The customer has a set of small tools that bolt on with M2.5 screws at 24 places on an 80 mm circle. Give them a seat on our robot's forearm.

Below, you have a flat 9.5 mm plate, 86 × 90 mm, with a 46 mm hole in the middle and four M4 threads on a 56 mm circle. The tool's 4 mm lead comes up through that hole, which a cover under the plate closes but for the lead's grommet, and needs some 25 mm of depth for its plug under the tool. Nuts must go on behind the tool's screws, by hand.

A tool weighs up to 4 kg, with its centre of mass up to 150 mm beyond its seat, and the arm may point it any way. Rain and mud. One per robot, twenty robots a year.

The tool's screws sit outside the plate's, and a plug has to fit between, so the mount is a cup with a rim. I turn it from 6061-T6, then drill both hole circles and the drains and cut the rim's grooves on the mill.

The rim is 86 mm across and 6 mm thick, with 24 holes of 2.9 mm, the usual clearance for M2.5, which leaves each screw 0.2 mm to either side. Holes of 2.6 mm would leave 0.05 mm, too little for 24 screws and tools that we haven't measured. Outside the holes, 1.55 mm of rim stays. All 24 are drilled in one clamping, and the fit of the tools is to be tested. Below the rim the cup narrows to 73 mm, which leaves room for M2.5 nuts beside its wall.

The floor is 12 mm thick. M4 × 20 screws go in from inside and reach 8 mm into the plate. A 46 mm hole matches the plate's, and the 28 mm above the floor take the plug.

The plate's hole is closed below, so without drains, rain that gets in would stand round the plug. Eight 4 mm holes therefore go through the wall at the floor, 45° apart and the first 22.5° from an M4 screw. They cut 0.5 mm into the floor, so that no sill holds water back. Lying on its side, the cup keeps at most 2.5 mm of water. Pointing down, it would with these holes alone still hold 24.5 mm on the tool, round the plug, so the rim's face also has eight grooves, 3 mm wide and 2 mm deep, from the bore to the outside. In line with the drain holes, they run midway between the M2.5 screws. Pointing up, 21.5 mm of water stays in the two 46 mm holes, below the plug but over the lead's grommet. To drain that, I have asked the plate's designer for a groove of the same size in its underside, from its hole to one of its 86 mm sides and clear of all screws. Until the plate has it, that water stays.

The worst moment is 4 × 9.81 × 0.19 = 7.5 N m. On the 3.5 mm wall that is 0.6 MPa, and some 2 MPa at the edges of the drain holes, so stiffness and handling set the wall, not strength.

The model, in build123d:

```python
"""Tool mount."""

import math
from typing import NamedTuple
from build123d import *

CLEAR = {3: 3.4, 4: 4.5, 5: 5.5, 6: 6.6, 8: 9}
CAP_HEAD = {3: 5.5, 4: 7, 5: 8.5, 6: 10}
LEAD_IN = 0.5
CUT = Mode.SUBTRACT
DOWN = (Align.CENTER, Align.CENTER, Align.MAX)


def polar(r, angle):
    return r * math.cos(math.radians(angle)), r * math.sin(math.radians(angle))


def ring_of(d, count, start=0, at=(0, 0)):
    return [(at[0] + p, at[1] + q) for p, q in (polar(d / 2, start + 360 * k / count) for k in range(count))]


def point(along, level, at):
    """A point from its level along an axis and its two other coordinates, in their order."""
    return {"x": (level, *at), "y": (at[0], level, at[1]), "z": (*at, level)}[along]


def sketch_plane(along, span):
    return {"x": Plane.YZ.offset(min(span)), "y": Plane.XZ.offset(-max(span)), "z": Plane.XY.offset(min(span))}[along]


def facing(out, level, at=(0, 0)):
    """A frame on a face; its z points the way out: "+x", "-z" and so on."""
    return Plane(point(out[1], level, at), x_dir=point(out[1], 0, (1, 0)), z_dir=point(out[1], int(out[0] + "1"), (0, 0))).location


def outline(points, r=0):
    """A closed polygon as a face; a third number rounds that corner."""
    ends = []
    for a, b, c in zip(points[-1:] + points[:-1], points, points[1:] + points[:1]):
        radius, corner = b[2] if len(b) > 2 else r, Vector(*b[:2])
        back, on = (Vector(*a[:2]) - corner).normalized(), (Vector(*c[:2]) - corner).normalized()
        half = math.radians(back.get_angle(on)) / 2
        run = radius / math.tan(half)
        ends.append((corner + back * run, corner + (back + on).normalized() * (radius / math.sin(half) - radius), corner + on * run))
    edges = []
    for (start, middle, end), following in zip(ends, ends[1:] + ends[:1]):
        if (end - start).length > 1e-6:
            edges.append(Edge.make_three_point_arc(start, middle, end))
        if (following[0] - end).length > 1e-6:
            edges.append(Edge.make_line(end, following[0]))
    face = Face(Wire(edges))
    return face if face.normal_at().Z > 0 else -face


def rod(d, span, *at, along="z", mode=Mode.ADD):
    with BuildSketch(sketch_plane(along, span)) as sketch:
        with Locations(*(at or [(0, 0)])):
            Circle(d / 2)
    extrude(sketch.sketch, amount=abs(span[1] - span[0]), mode=mode)


def hole(d, span, *at, along="z"):
    rod(d, span, *at, along=along, mode=CUT)


def turned(outside, inside=(), edge=LEAD_IN):
    """A revolve about z. outside, inside: steps (diameter, z from, z to) with z rising; outer corners get a chamfer."""
    rim = [(d / 2, z) for d, *span in outside for z in span]
    rim += [(d / 2, z) for d, *span in inside for z in span][::-1] if inside else [(0, rim[-1][1]), (0, rim[0][1])]
    points = []
    for a, b, c in zip(rim[-1:] + rim[:-1], rim, rim[1:] + rim[:1]):
        back, on = Vector(*a) - Vector(*b), Vector(*c) - Vector(*b)
        if edge and b[0] and on.cross(back).Z > 0 and min(back.length, on.length) > 2.5 * edge:
            points += [tuple(Vector(*b) + way.normalized() * edge)[:2] for way in (back, on)]
        else:
            points.append(b)
    with BuildSketch(Plane.XZ) as section:
        add(outline(points))
    revolve(section.sketch, Axis.Z)


ANAEROBIC = "thread lock"


class Screws(NamedTuple):
    """A pattern of like screws. places: on the face under the heads; grip: from there to the tapped face; sink: counterbore."""
    head: str
    d: int
    length: int
    places: tuple
    grip: float
    sink: float = 0
    grade: str = ""
    lock: str = ANAEROBIC

    def at(self, *frames):
        return self._replace(places=tuple(f * p for f in frames for p in self.places))

    def __add__(self, other):
        return self._replace(places=self.places + other.places)

    @property
    def reach(self):
        return self.length + self.sink - self.grip


def screws(head, d, length, out, face, points, grip, sink=0, grade="", lock=ANAEROBIC):
    return Screws(head, d, length, tuple(facing(out, face, p) for p in points), grip, sink, grade, lock)


def clearance(*patterns):
    for s in patterns:
        with Locations(*s.places):
            Cylinder(CLEAR[s.d] / 2, s.grip, align=DOWN, mode=CUT)
            if s.head == "Countersunk":
                Cone(s.d / 2, 1.12 * s.d, 0.62 * s.d, align=DOWN, mode=CUT)
            elif s.sink:
                Cylinder(CAP_HEAD[s.d] / 2 + 0.25, s.sink, align=DOWN, mode=CUT)


TOOL_CUP_SCREWS = screws("Cap", 4, 20, "+z", 12, ring_of(56, 4), 12)
DRAINS = [Rot(0, 0, 22.5 + 45 * k) for k in range(8)]  # between the screws of both circles

with BuildPart() as cup:
    turned([(73, 0, 34), (86, 34, 40)], [(46, 0, 12), (66, 12, 40)])
    hole(2.9, (34, 40), *ring_of(80, 24))
    clearance(TOOL_CUP_SCREWS)
    with Locations(*[turn * facing("+x", 38, (0, 13.5)) for turn in DRAINS]):  # 0.5 into the floor, so that no sill holds water back
        Cylinder(2, 8, align=DOWN, mode=CUT)
    with Locations(*[turn * Pos(38, 0, 40) for turn in DRAINS]):  # grooves 2 deep drain the cup when it points down
        Box(14, 3, 4, mode=CUT)

result = cup.part
```
